- Holds a drone's satellite receiver and compass up, away from the power leads.
- Datum: floor of the socket that the mast stands in; mm.
- Socket: 20 bore, 16 deep, with an 8 hole on through its floor.
- Receiver: 48 g, 66 across, underside at 96. It has a blind bore 12 wide and 8.5 deep.
- Both joints are permanent and mustn't rattle.
- The receiver's lead, 4 across, runs down outside and is tied on at 45.
- Must not disturb a compass. As light as is sensible, yet people will grab it.
- Inertia in a hard landing: 1.2 N. Weather: rain and sun. 200 a year.

A compass rules out steel, so the mast is 6061 aluminium. Every feature is round about one axis, which makes it a plain lathe job, drilled from both ends.

The foot is 19.94 mm across and the spigot 11.94, which leaves 0.03 mm all round for the adhesive. The spigot is 8 mm long in the receiver's 8.5 mm bore, so the receiver seats on the shoulder at 96 and not on the spigot's tip.

The landing load of 1.2 N asks for almost nothing. Hands ask for more, so I keep the full 20 mm up to 68 and hollow it to 17.5 instead of making it thin. The wall is 1.2 mm, stiff for its weight. A short cone then leads to a 16 mm neck. An 8 mm bore runs through to the top. The lead is tied to the smooth lower part.

The part in OpenSCAD (millimetres):

```openscad
// Mast.

$fn = 96;
eps = 0.01;

MAST_D = 20;
MAST_NECK_D = 16;
MAST_STEP = 70;
MAST_L = 96;
MAST_SPIGOT = [12, 8];
MAST_WAY = 8;

// diameter and depth, from the foot up; the second goes through
MAST_BORES = [[17.5, MAST_STEP - 4], [MAST_WAY, MAST_L + MAST_SPIGOT[1] + eps]];

module mast_profile() {
    r = MAST_D / 2 - 0.03;
    neck = MAST_NECK_D / 2;
    spigot = MAST_SPIGOT[0] / 2 - 0.03;
    top = MAST_L + MAST_SPIGOT[1];
    polygon([
        [0, 0], [r - 0.4, 0], [r, 0.4], [r, MAST_STEP - 2],
        [neck, MAST_STEP + 3], [neck, MAST_L],
        [spigot, MAST_L], [spigot, top - 0.4], [spigot - 0.4, top], [0, top]
    ]);
}

module mast() {
    difference() {
        rotate_extrude() mast_profile();
        for (bore = MAST_BORES)
            translate([0, 0, -eps])
                cylinder(d = bore[0], h = bore[1] + eps);
    }
}

mast();
```
